An oven's mains cord and pump exhaust hose enter low down at the back. Service staff take the rear panel off, and cord and hose must then stay connected. This part holds both fittings behind a window in that panel.

Seen with x from the cabinet's left face and z from the ground, the window is 110 x 54 mm, centred at x 160, z 205. The cord's M20 gland sits at x 130, z 205, the hose's M16 connector at x 190, z 205. Each is clamped by its own nut from inside.

Two fixed neighbours can carry the part: the floor's rear flange, which reaches up to z 159, and the rear corner post's flange, which reaches in to x 25. The inner faces of both lie in one plane, 1.5 mm in front of the rear panel. Nothing may show or reach through the window beside the fittings. Allow for a 100 N pull on the cord. Yearly quantity: 300.

Since cord and hose must stay put when the rear panel comes off, their fittings need a plate that belongs to the cabinet. It is a flat piece of 1.5 mm DC01, 219 x 110 mm, laser-cut, welded in and powder-coated with the cabinet.

It lies against the inner faces of the floor's flange and the post's flange and laps each by 19 mm. At the two free edges it reaches past the window, by 10 mm at the side and 18 mm at the top, so the opening is closed.

A pull of 100 N on the cord acts 205 - 159 = 46 mm above the floor's flange. The pull enters at the gland's nut, 26 mm wide, and spreads at some 45° on its way down, so it bends only about 26 + 2 x 46 = 118 mm of the plate's width. If that edge alone held the plate, the stress would be 100 x 46 x 6 / (118 x 1.5²) = 104 MPa. DC01 yields at 140 MPa or more, so no fold is needed.

The holes are 20.2 and 16.2 mm, 0.2 mm over the threads.

The part in FreeCAD (millimetres):

```python
"""Inlet plate."""

import FreeCAD as App
import Part
from FreeCAD import Vector

DEPTH = 640
T = 1.5
THIN = 1
R = 2 * T  # outside radius of a bend in the main gauge
BACK = DEPTH - THIN  # face that the rear panel lies on
GLAND_AT = (130, 205)
NOZZLE_AT = (190, 205)
INLET_X, INLET_Y, INLET_Z = (2 * R, 225), BACK - T, (140, 250)  # edges and outer face of the inlet plate
GLAND_HOLE, NOZZLE_HOLE = 20.2, 16.2  # for M20 and M16
Y = Vector(0, 1, 0)


def block(x0, x1, y0, y1, z0, z1):
    return Part.makeBox(x1 - x0, y1 - y0, z1 - z0, Vector(x0, y0, z0))


plate = block(*INLET_X, INLET_Y - T, INLET_Y, *INLET_Z)
for d, (x, z) in ((GLAND_HOLE, GLAND_AT), (NOZZLE_HOLE, NOZZLE_AT)):
    plate = plate.cut(Part.makeCylinder(d / 2, T, Vector(x, INLET_Y - T, z), Y))

result = plate
Part.show(result)
```
